- Insulates the copper from the steel in one slot of a small generator's stator.
- The slot is symmetrical about a radius. From the shaft axis it starts at 47 mm, 7.3 mm wide, widens along straight sides, and ends in a 5.2 mm radius centred at 59 mm. A 3.5 mm mouth opens towards the shaft.
- The core is 48 mm long, with a 1.5 mm plastic cap of the same slot outline on each end.
- 32 conductors of 2 mm² enter through the mouth after this part is in. A wedge 6.6 mm wide and 1 mm thick then closes the slot from 47 to 48 mm.
- About 50 V in use, a hot winding, then varnish and baking.
- 240,000 a year.

Space is the main limit here, since every tenth of a millimetre of insulation displaces copper. Aramid paper 0.25 mm thick stands the heat and the varnish bake. Inside it the conductors fill about 64 / 132 = 0.48 of the room; paper of twice the thickness would push that to about 0.52, tighter than a needle winder likes.

The piece is a U that follows both straight sides and the round bottom. It stays open towards the shaft so that the wire can enter, and the wedge closes that side later. Its length is 51 mm, the core plus both caps, so there is no bare steel edge where the caps begin. It is cut from the roll as a plain strip and folded hot over a form. The slot's round bottom means the paper has no sharp fold there to crack.

CAD program (build123d, mm):

```python
"""Slot liner."""

from math import cos, radians, sin, tan
from build123d import *

STACK = 48
SLOTS = 24
TOOTH_W = 5
SLOT_TOP = 47
SLOT_CENTRE = 59
PAPER_T = 0.25
CAP_T = 1.5
CORE_Z = STACK / 2
SLOT_PITCH = 360 / SLOTS
SLOT_ROUND = SLOT_CENTRE * sin(radians(SLOT_PITCH / 2)) - TOOTH_W / 2
TURN_Z = CORE_Z + CAP_T


def polar(r, angle):
    return r * cos(radians(angle)), r * sin(radians(angle))


def slot_flank(top, inset=0):
    """The ends of a slot's straight side, which lies along a parallel-sided tooth."""
    lean, off = radians(SLOT_PITCH / 2), TOOTH_W / 2 + inset
    return Vector(top, top * tan(lean) - off / cos(lean)), Vector(SLOT_CENTRE, 0) + polar(SLOT_ROUND - inset, 90 + SLOT_PITCH / 2)


def slot_section(top, inset=0):
    near, far = slot_flank(top, inset)
    with BuildSketch() as section:
        with BuildLine():
            Polyline(far, near, (near.X, -near.Y), (far.X, -far.Y))
            ThreePointArc((far.X, -far.Y), (SLOT_CENTRE + SLOT_ROUND - inset, 0), far)
        make_face()
    return section.sketch


with BuildPart() as liner:
    with BuildSketch():
        add(slot_section(SLOT_TOP))
        add(slot_section(SLOT_TOP, PAPER_T), mode=Mode.SUBTRACT)
    extrude(amount=TURN_Z, both=True)

result = liner.part
```
